- Job: the floor plate of a welded stand that carries a spray painting robot.
- Datum: centre of the plate; x points to the robot's front.
- Above: a square steel tube, 400 x 400 mm outside with 6 mm walls, centred on the datum and welded on all round.
- Below: a concrete floor with four M16 anchors, set on site through the plate. Their pattern is free, but a socket must reach the nuts beside the tube.
- Room on the floor: 700 x 600 mm.
- Load: 2,000 N·m of overturning in any direction, with 248 kg of total weight. The plate may lift no more than 0.1 mm at an anchor.
- Damp floor, water-borne overspray.
- 300 a year.

The anchors need leverage, and the nuts need room beside the tube. A plate of 600 x 500 mm allows anchor holes at x ±255 and y ±205, each 45 mm from both edges. That puts them 55 mm out from the tube's front and rear walls, enough for a socket.

Overturning is worst across a corner. Less its share of the weight, that anchor pulls with 1,414 / (4 × 0.205) + 1,414 / (4 × 0.255) − 608 = 2,500 N. On a strip 90 mm wide and 16 mm thick, 2.5 kN × 55 mm gives 36 MPa. S235 takes that easily; stiffness matters more. The strip lifts about 0.02 mm, where 8 mm plate would lift 0.17 mm and miss the limit.

The plate is flat, so it is laser-cut with its 18 mm holes in one go. It is welded to the tube, then painted against the damp. The corners have a 4 mm radius.

The model, in build123d:

```python
"""Pedestal foot. Origin: middle of the plate's underside, z up."""

from typing import NamedTuple
from build123d import *

PITCH = {3: 0.5, 4: 0.7, 5: 0.8, 6: 1, 8: 1.25, 10: 1.5, 12: 1.75, 16: 2}  # ISO 261 coarse threads
CLEAR = {3: 3.4, 4: 4.5, 5: 5.5, 6: 6.6, 8: 9, 10: 11, 12: 13.5, 16: 18}
PLATE_L, PLATE_W, PLATE_T, PLATE_R = 600, 500, 16, 4
ANCHOR_X, ANCHOR_Y = 255, 205  # floor anchors


def on_z(z, way=1, x=0, y=0):
    """A plane that looks along way * z; its coordinates are (x, way * y)."""
    return Plane((x, y, z), x_dir=(1, 0, 0), z_dir=(0, 0, way))


def grid(us, vs):
    return [(u, v) for k, u in enumerate(us) for v in (vs if k % 2 == 0 else vs[::-1])]


def corners(u, v):
    return grid((-u, u), (-v, v))


def rod(d, start, end, plane=Plane.XY, points=((0, 0),), mode=Mode.ADD):
    with Locations(*[plane.location * Pos(u, v, (start + end) / 2) for u, v in points]):
        Cylinder(d / 2, abs(end - start), mode=mode)


class Holes(NamedTuple):
    """Holes into a face: drilled, reamed or tapped, with a counterbore (diameter, depth) if sink is given."""

    name: str
    plane: Plane
    points: list
    d: float
    depth: float
    kind: str = "drill"
    through: bool = False
    sink: tuple = ()
    fine: float = 0

    @property
    def pitch(self):
        return self.fine or PITCH[self.d]

    @property
    def drill(self):
        return round(self.d - self.pitch, 2) if self.kind == "tap" else self.d - 0.2 if self.kind == "ream" else self.d

    @property
    def drill_depth(self):
        return self.depth + (0 if self.through or self.kind == "drill" else 2.5 * self.pitch if self.kind == "tap" else 1)

    def cut(self):
        rod(self.d, -self.depth, 1, self.plane, self.points, Mode.SUBTRACT)
        if self.drill_depth > self.depth:
            rod(self.drill, -self.drill_depth, 0, self.plane, self.points, Mode.SUBTRACT)
        if self.sink:
            rod(self.sink[0], -self.sink[1], 0.5, self.plane, self.points, Mode.SUBTRACT)

    def places(self, lift=0):
        """Where its screws stand, with their heads lift over the face."""
        return [self.plane.location * Pos(u, v, lift) for u, v in self.points]

    def threads(self):
        return [{"male": False, "d": self.d, "pitch": self.pitch, "from": list(a.position), "to": list(b.position)} for a, b in zip(self.places(), self.places(-self.depth))]


def clearance(name, plane, points, screw, depth, sink=()):
    return Holes(name, plane, points, CLEAR[screw], depth, through=True, sink=sink)


def machine(*features):
    for feature in features:
        feature.cut()


ANCHOR_HOLES = clearance("floor anchors", on_z(PLATE_T), corners(ANCHOR_X, ANCHOR_Y), 16, PLATE_T)
holes = ANCHOR_HOLES

with BuildPart() as plate:
    with BuildSketch():
        RectangleRounded(PLATE_L, PLATE_W, PLATE_R)
    extrude(amount=PLATE_T)
    machine(holes)

result = plate.part
```
